Design the right-hand one of two doors that close an electrical cabinet's opening, 810 mm wide and 560 mm high; 24 are needed a year, for a hall that is wiped down daily. From the opening's top right corner, 6 mm sprung pivot pins, which press back flush into collars 4 mm high (the lower one under a 1 mm washer), stand 11 mm into the opening at top and bottom, 19 mm in from the side and 14 mm behind the frame's face, and a stop bar, 170 mm long and centred in the opening, hangs 25 mm down from the top edge with its face 32 mm behind the frame's. The door swings at least 100 degrees, carries a quarter-turn lock (body 40 mm wide and 36 mm high, 10 mm barrel, two M4 set 28 mm apart, 45 mm tongue that turns up behind the bar) and shows the inside through a pane of 250 x 440 x 6 mm with corners of 40 mm radius, held by six M5 weld studs at 0 and ±170 mm in height and ±112.5 mm across. A hollow seal 6 mm thick, stuck round the back 9 mm of each door's rim, fills the gaps to the frame and between the doors.

A shallow tray does the whole job: 2 mm stainless 304, laser cut and folded on all four sides, with no tool to pay for. It is 395 x 550 mm, which leaves 5 mm at the post, top and bottom, and 10 mm between the two doors. The rim is 32 mm deep, so its back edge lands on the stop bar while the front lies flush with the frame. Rims no longer than their bends would leave a slot 2.8 mm wide at each corner, by which water from the wiping gets past the seal into the cabinet. So each rim runs on 2 mm at both ends above its bend, where it meets the next one, and the four corners are TIG welded shut down to the face and ground flush. They stay square, as the seal needs.

The pivot holes are 6.3 mm, in the top and bottom rims, 14 mm from the edge and from the face, on the pins' axis. The window is 200 x 390 mm, so the pane overlaps it by 25 mm all round and the studs stand 12.5 mm outside its long edges.

The lock's 11 mm hole is 60 mm from the free edge and 51 mm from the top. That puts it 56 mm under the opening's edge, and the 45 mm tongue overlaps the bar by 14 mm.

The part in FreeCAD (millimetres):

```python
"""Right cabinet door, about its middle and seen from behind: the front face lies on z = 0, Y points up, and the pivots are at -X."""

import FreeCAD as App
import Part
from FreeCAD import Vector

SHEET_T = 2
SHEET_R = 2
CABINET_DOOR, CABINET_WINDOW = (395, 550, 32), (200, 390)  # width, height, depth
CABINET_PIVOT = 14
PIVOT_PIN = (6, 11)
LOCK_AT = (60, 51)
LOCK_SCREW = 14
CLEARANCE = {3: 3.4, 4: 4.5, 5: 5.5, 6: 6.6, 8: 9, 10: 11}


def block(w, h, depth, r):
    """Stands on z = 0, with the edges of its foot rounded."""
    solid = Part.makeBox(w, h, depth, Vector(-w / 2, -h / 2, 0))
    return solid.makeFillet(r, [e for e in solid.Edges if e.CenterOfMass.z < 1e-6])


def window(w, h, r):
    """An opening through the sheet, with rounded corners."""
    solid = Part.makeBox(w, h, SHEET_T, Vector(-w / 2, -h / 2, 0))
    return solid.makeFillet(r, [e for e in solid.Edges if abs(e.CenterOfMass.z - SHEET_T / 2) < 1e-6])


w, h, depth = CABINET_DOOR
hand = -1
lock = (-hand * (w / 2 - LOCK_AT[0]), h / 2 - LOCK_AT[1])
pivot, eye = hand * (w / 2 - CABINET_PIVOT), PIVOT_PIN[0] + 0.3

# Drawn with its corners welded and ground. In the blank each rim runs on by the sheet's thickness above its bend, so that it meets the next
part = block(w, h, depth, SHEET_T + SHEET_R)
part = part.cut(block(w - 2 * SHEET_T, h - 2 * SHEET_T, depth, SHEET_R).translated(Vector(0, 0, SHEET_T)))

cut = [window(*CABINET_WINDOW, 4)]
for x, d in ((0, 11), (-LOCK_SCREW, CLEARANCE[4]), (LOCK_SCREW, CLEARANCE[4])):
    cut.append(Part.makeCylinder(d / 2, SHEET_T, Vector(lock[0] + x, lock[1], 0)))

# The pivot holes in the top and bottom rims share one axis
cut.append(Part.makeCylinder(eye / 2, h, Vector(pivot, -h / 2, CABINET_PIVOT), Vector(0, 1, 0)))

for tool in cut:
    part = part.cut(tool)

result = part.removeSplitter()
Part.show(result)
```
